We need the lower casing of a pool robot's pump head. It collects water from the impeller, sends it out as a level jet, and is also the journal on which the head swivels. The jet should turn the head with about 0.1 N m.

Swivel axis at x = y = 0, heights from the pool floor. The motor plate above forms the pump's roof at z 165. Its rim is 153 mm across at z 161, with a nose to x -86, 40 mm wide. Ahead of x -78.7 the nose's walls are cut away up to z 172, to make room for cheeks on the casing beside the jet. Five bosses for 2.9 mm screws end at z 157, at radius 68.5 and angles 0, ±45 and ±108°. The impeller is 33 mm across, z 153 to 164, and moves about 60 L/min.

Below, the head rests on a ring at z 149.5 with a 112 mm bore. A retainer with a 106 mm thread, pitch 4, comes up from z 135.6 and carries up to 120 N. No unscrewing cores. 40,000 a year.

At 60 L/min a nozzle of about 27 x 13 mm gives 2.8 m/s and 2.8 N. I slant it 25°, so its line passes 38 mm from the axis: 0.11 N m to turn the head.

The casing is ASA, moulded as an open dish with the motor plate as its lid, so the spiral draws straight out. Outer walls are 2.5 mm and the spiral's walls 2 mm. The floor at z 152 leaves 1 mm under the impeller, round a 22 mm inlet. The spiral is roomy, which costs some efficiency.

The neck is 110.8 mm across in the 112 mm ring and ends at z 135.6. A full inner thread would need an unscrewing core. Three lengths of 24° carry the load as well, and blades of the mould form them through windows in the floor. Two shallow notches in the neck's end let the retainer click home. Six slots at the dish's rim let out air. Six more at its foot let out water. They start at radius 70, since the hollow reaches only 72.3 there: from 72.5 they would be blind, behind a skin of about 0.25 mm.

The model, in build123d:

```python
"""Volute."""

import functools
import math
from build123d import *

def tan(degrees):
    return math.tan(math.radians(degrees))


def polar(radius, degrees):
    return radius * math.cos(math.radians(degrees)), radius * math.sin(math.radians(degrees))


def both(half):
    """Completes an outline that is symmetric about its second axis."""
    return [*half, *((-u, *rest) for u, *rest in reversed(half) if u)]


def paired(half):
    """Completes an outline that is symmetric about its first axis."""
    return [*half, *((u, -v, *rest) for u, v, *rest in reversed(half) if v)]


def oblong(u0, u1, v0, v1, radius=0):
    return [(u0, v0, radius), (u1, v0, radius), (u1, v1, radius), (u0, v1, radius)]


def spun(corners, degrees, about=(0, 0)):
    """An outline turned about the origin, then moved."""
    c, s = polar(1, degrees)
    return [(about[0] + u * c - v * s, about[1] + u * s + v * c, *rest) for u, v, *rest in corners]


WALL = 2.5
DRAFT = 1
ROOT_R = WALL / 2
SHUT_OFF = 5  # the lean of faces where steel shuts on steel in a mould
SIDES = (1, -1)
SCREW_HEAD_D = 5.5
CLEAR_D = 3.2
COLLAR_FOOT_Z = 136
HEAD_R = 77.5
HEAD_SEAM_Z = 172
NOSE_FRONT = -87
NOSE = paired([(NOSE_FRONT, 20.5, 2), (-50, 57.5)])
PLATE_FOOT_Z = 161
PLATE_Z = 165
VOLUTE_Z, VOLUTE_FOOT_R = 149.5, 74.5
NOZZLE, NOZZLE_TURN = (-16, 14), 25  # its sides at the nose, and its slant: the jet misses the swivel's axis, and so turns the head
NOZZLE_WALLS = [(x, NOZZLE[side] - (x - NOSE_FRONT) * tan(NOZZLE_TURN), r) for side, x, r in ((0, -30, 30), (0, -92, 0), (1, -92, 0), (1, -33, 1.5))]
SPIRAL = [(-36, 38, 30), (40, 38, 36), (41, -43, 37), *NOZZLE_WALLS]
SPIRAL_T, INLET_D, CHEEK_END_X = 2, 22, -79
VOLUTE_DRAINS, VOLUTE_DRAIN_W = [side * a for side in SIDES for a in (9, 60, 120)], 2.6
VOLUTE_SCREWS, VOLUTE_SEAT_Z = [polar(68.5, a) for a in (-108, -45, 0, 45, 108)], 154.5
VOLUTE_OPEN, VOLUTE_OPEN_W = (-45, 45), 7.5  # these screws' pockets open through the rim
NECK_R, NECK_Z = 55.4, COLLAR_FOOT_Z - 0.4
THREAD_D = 106
THREAD_PITCH = 4
THREAD_DEEP = 1.4
THREAD_Z = NECK_Z + 2
THREAD_LUGS, THREAD_LUG_ARC = (13, 133, 253), 24  # the neck carries three lengths of thread, each under a window
NIB_H = 0.2
RING_LEAD = 1
FRONT = Plane.YZ  # outlines (y, z), pushed along x
SIDE = Plane.XZ  # outlines (x, z), pushed along -y
CUT, KEEP, APART = Mode.SUBTRACT, Mode.INTERSECT, Mode.PRIVATE
O = (0, 0)


def outline(corners, inset=0):
    """The face inside an outline with rounded corners, drawn in by inset."""
    points = [Vector(c[0], c[1]) for c in corners]
    sense = math.copysign(1, sum(a.cross(b).Z for a, b in zip(points, points[1:] + points[:1])))
    bends = []
    for corner, before, here, after in zip(corners, points[-1:] + points[:-1], points, points[1:] + points[:1]):
        come, go = (here - before).normalized(), (after - here).normalized()
        half_turn = math.atan2(come.cross(go).Z, come.dot(go)) / 2
        left = Vector(-come.Y - go.Y, come.X + go.X).normalized()
        here += left * (sense * inset / math.cos(half_turn))
        radius = max(corner[2] - math.copysign(1, half_turn) * sense * inset, 0.3) if corner[2:] and corner[2] else 0
        reach, bulge = radius * abs(math.tan(half_turn)), math.copysign(radius / math.cos(half_turn) - radius, half_turn)
        bends.append((here - come * reach, here + left * bulge, here + go * reach))
    edges = []
    for (start, middle, end), following in zip(bends, bends[1:] + bends[:1]):
        if start != end:
            edges.append(Edge.make_three_point_arc(start, middle, end))
        edges.append(Edge.make_line(end, following[0]))
    return Face(Wire(edges))


def pad(corners, start, end, draft=0, inset=0, plane=Plane.XY, mode=Mode.ADD, to=None):
    """Extrudes an outline from start to end, narrowing by draft on the way, or lofts it to a second outline."""
    first = plane.offset(start).from_local_coords(outline(corners, inset))
    if not draft and not to:
        return extrude(first, end - start, dir=plane.z_dir, mode=mode)
    last = plane.offset(end).from_local_coords(outline(to or corners, inset + abs(end - start) * tan(draft)))
    return loft([first, last], ruled=True, mode=mode)


def dished(corners, floor, mouth, draft=0, inset=0, radius=ROOT_R, mode=Mode.ADD):
    """A pad along z whose first face has a rounded rim: the shape of a pocket with no sharp corner at its floor."""
    with BuildPart(mode=APART) as shape:
        pad(corners, floor, mouth, draft, inset)
        fillet(shape.edges().group_by(Axis.Z)[0 if floor < mouth else -1], radius)
    return add(shape.part, mode=mode) if mode != APART else shape.part


def turned(corners, plane=Plane.XY, inset=0, mode=Mode.ADD):
    """Revolves an outline (radius, height) about the plane's normal."""
    section = Plane(plane.origin, plane.x_dir, -plane.y_dir).from_local_coords(outline(corners, inset))
    return revolve(section, Axis(plane.origin, plane.z_dir), mode=mode)


def post(at, d, start, end, draft=0, plane=Plane.XY, mode=Mode.ADD):
    """A round boss or hole, d across at start, narrowing by draft toward end."""
    there = plane.shift_origin(plane.from_local_coords((*at, 0)))
    return turned([(0, start), (d / 2, start), (d / 2 - abs(end - start) * tan(draft), end), (0, end)], there, mode=mode)


def ends(shape):
    return [shape, shape.rotate(Axis.Z, 180)]


@functools.cache
def volute_dish(inset):
    with BuildPart() as dish:
        top = PLATE_FOOT_Z + inset
        turned([(0, VOLUTE_Z + inset), (VOLUTE_FOOT_R - inset, VOLUTE_Z + inset, 4 - inset), (HEAD_R - 0.9 - inset * 0.8, top), (0, top)])
        with BuildPart() as nose:
            pad([(*corner[:2], 6) for corner in NOSE] if inset else NOSE, top, VOLUTE_Z + inset, 4, 0.8 + inset * 0.93)
            if inset:
                fillet(nose.edges().group_by(Axis.Z)[0], ROOT_R)
    return dish.part


def thread(root, way, z, start, arc):
    """A length of right-hand thread; way is 1 on a shank and -1 in a bore."""
    flank = [(root - way * 0.5, 1.3), (root, 1.3), (root + way * THREAD_DEEP, 0.4)]
    section = SIDE.from_local_coords(outline([(r, z + dz) for r, dz in paired(flank)]))
    ridge = sweep(section, Edge.make_helix(THREAD_PITCH, THREAD_PITCH * arc / 360, root, (0, 0, z)), is_frenet=True, mode=APART)
    return ridge.rotate(Axis.Z, start)


def lug_z(angle):
    """The neck's thread bears on the underside of the retainer's second turn."""
    return THREAD_Z + THREAD_PITCH * (1 + angle / 360) - 1.5


def lug_window(angle, grow=0):
    """The room of the blade that forms a length of thread from above. It narrows toward its tip, where it shuts on the other half."""
    outer, foot, top = THREAD_D / 2 + 0.35 + grow, lug_z(angle + THREAD_LUG_ARC / 2), VOLUTE_Z + WALL + 1
    inner, first, last = outer - 3 - 2 * grow, angle - 0.5, angle + THREAD_LUG_ARC + 0.5
    with BuildPart(mode=APART) as blade:
        turned([(inner, foot), (outer, foot), (outer + 0.2, top), (inner - (top - foot) * tan(SHUT_OFF), top)])
        pad([polar(40, first), polar(70, first), polar(70, last), polar(40, last)], foot, top, -SHUT_OFF, -grow, mode=KEEP)
    return blade.part


def locking_nibs(grow):
    """On the retainer's flange. They click into the end of the neck when the retainer is home."""
    return ends(pad(both([(1.6, NECK_Z - 0.3), (0.3, NECK_Z + NIB_H)]), THREAD_D / 2 - 2, NECK_R + 0.5, inset=-grow, plane=FRONT, mode=APART))


def volute_slots(upper):
    """Air leaves the dish at its rim, and water at its foot. The slots start well inside the hollow, so that they open into it."""
    start, end = (PLATE_FOOT_Z + 1, PLATE_FOOT_Z - 1.4) if upper else (VOLUTE_Z - 1, VOLUTE_Z + 4)
    return [pad(spun(oblong(VOLUTE_FOOT_R - 4.5, HEAD_R + 1, -VOLUTE_DRAIN_W / 2, VOLUTE_DRAIN_W / 2), angle), start, end, DRAFT, mode=APART) for angle in VOLUTE_DRAINS]


def volute_arches(grow, mode):
    """From two of the screws out through the rim."""
    half, inner = VOLUTE_OPEN_W / 2 + grow, math.hypot(*VOLUTE_SCREWS[0])
    section = both([(half + 0.15, VOLUTE_Z - 1), (half, VOLUTE_SEAT_Z + grow, half - 0.3)])
    return [pad(section, inner, HEAD_R + 2, plane=FRONT.rotated((0, 0, angle)), mode=mode) for angle in VOLUTE_OPEN]


@functools.cache
def make_volute():
    floor = VOLUTE_Z + WALL
    with BuildPart() as volute:
        add(volute_dish(0))
        with BuildPart(mode=CUT):
            add(volute_dish(WALL))
            for spot in VOLUTE_SCREWS:
                post(spot, SCREW_HEAD_D + 4.6, VOLUTE_SEAT_Z + WALL, VOLUTE_Z, -DRAFT, mode=CUT)
            volute_arches(1.8, CUT)
        with BuildPart() as casing:
            pad(oblong(-110, 60, -60, 60), floor - 0.5, floor)
            pad([*SPIRAL[:-1], (*SPIRAL[-1][:2], SPIRAL_T + 1.5 * ROOT_R)], PLATE_Z, floor - 0.2, -DRAFT, -SPIRAL_T)
            fillet(casing.edges(Select.NEW), ROOT_R)
            pad(paired([(NOSE_FRONT + 1.8, 19.5), (-50, 50), (30, 50), (48, 30)]), floor - 1, PLATE_Z + 1, DRAFT, mode=KEEP)
        with BuildPart():  # cheeks of the nozzle
            pad(NOSE, PLATE_FOOT_Z, HEAD_SEAM_Z - 0.3, DRAFT, 0.8)
            pad(NOSE, PLATE_FOOT_Z - 1, HEAD_SEAM_Z, -DRAFT, WALL + 0.6, mode=CUT)
            pad(oblong(NOSE_FRONT - 1, CHEEK_END_X, -40, 40), PLATE_FOOT_Z - 1, HEAD_SEAM_Z, DRAFT, mode=KEEP)
        dished(SPIRAL, floor, HEAD_SEAM_Z + 1, -DRAFT, mode=CUT)
        add([*volute_slots(True), *volute_slots(False)], mode=CUT)
        bore = THREAD_D / 2 + 0.1
        turned([(bore, VOLUTE_Z + 1), (bore + 0.25, NECK_Z + 0.4), (bore + 0.6, NECK_Z), (NECK_R - 0.5, NECK_Z), (NECK_R - 0.15, NECK_Z + 0.4), (NECK_R + 0.1, VOLUTE_Z + 1)])
        fillet(volute.edges(Select.NEW), RING_LEAD)
        for angle in THREAD_LUGS:
            add(lug_window(angle), mode=CUT)
            add(thread(bore + 0.3, -1, lug_z(angle), angle, THREAD_LUG_ARC))
        add(locking_nibs(0.05), mode=CUT)
        post(O, INLET_D, VOLUTE_Z - 1, floor + 1, mode=CUT)
        volute_arches(0, CUT)
        for spot in VOLUTE_SCREWS:
            post(spot, SCREW_HEAD_D + 0.7, VOLUTE_SEAT_Z, VOLUTE_Z - 1, -DRAFT, mode=CUT)
            post(spot, CLEAR_D, VOLUTE_Z, VOLUTE_SEAT_Z + WALL + 1, mode=CUT)
    return volute.part


result = make_volute()
```
